At each end of a braided air muscle, the polyester braid, 0.5 mm thick, has to be fastened to an aluminium plug so that it holds the full pull, 1,650 N at proof, and with it the thrust of the air, which pushes the plug outward with 6.2 bar on a diameter of 19.8 mm. Measured from the plug's flange, the plug has a waist of 20.6 mm diameter up to 5.8 mm, then a lip of 22 mm diameter from 6.8 to 7.5, beyond which the braid lies on a rubber tube and measures 23 mm outside. The fastening is slid on over the braid before the plug goes in, and is closed afterwards; 24 are needed a year, for dry indoor use.

The braid can be locked behind the lip if something shrinks into the waist after assembly. I use a plain ring of soft 6061-T4 aluminium, turned from tube, which can be crimped without cracking.

It starts with a 23 mm bore, so that it passes over the braid, and 26.7 mm outside. Crimping draws it down to a 21 mm bore and 25 mm outside over the waist. That leaves 0.2 mm a side for a braid that is 0.5 mm thick, so the strands are squeezed hard. Over the lip the ring keeps its 23 mm bore.

The closed bore is 1 mm smaller than the lip and can't pass it. The air's thrust adds π/4 × 19.8² × 0.62 = 191 N to the pull, so the braid has to hold 1,841 N. The ring of overlap is π/4 × (22² − 21²) = 34 mm², so 1,841 N presses on it with 54.5 MPa through the braid. At 8 mm wide, the collar covers waist and lip. Its edges are chamfered by 0.3 mm to spare the strands. The crimp's hold needs a pull test, to 1,841 N if it is done without air.

CAD program (OpenSCAD, mm):

```openscad
// Braid collar. Crimped down into the waist over the braid's cut end, and left
// wide over the lip; with the wide bore throughout, the ring before crimping.

$fn = 96;

EDGE = 0.3;  // lead-in chamfers
WAIST_END = 5.8;
LIP_TOP = 6.8;
COLLAR_D = 25;
COLLAR_W = 8;
COLLAR_BORE = 21;
COLLAR_OPEN_BORE = 23;

// Crimping keeps the ring's section.
function collar_outside(bore) =
    round(100 * sqrt(pow(COLLAR_D, 2) - pow(COLLAR_BORE, 2) + pow(bore, 2))) / 100;

module collar(bore) {
    waist_in = bore / 2;
    waist_out = collar_outside(bore) / 2;
    lip_in = COLLAR_OPEN_BORE / 2;
    lip_out = collar_outside(COLLAR_OPEN_BORE) / 2;

    // A half section (radius, z) for revolving about z.
    rotate_extrude()
        polygon([
            [waist_in + EDGE, 0],
            [waist_out - EDGE, 0],
            [waist_out, EDGE],
            [waist_out, WAIST_END],
            [lip_out, LIP_TOP],
            [lip_out, COLLAR_W - EDGE],
            [lip_out - EDGE, COLLAR_W],
            [lip_in + EDGE, COLLAR_W],
            [lip_in, COLLAR_W - EDGE],
            [lip_in, LIP_TOP],
            [waist_in, WAIST_END],
            [waist_in, EDGE]
        ]);
}

collar(COLLAR_BORE);
```
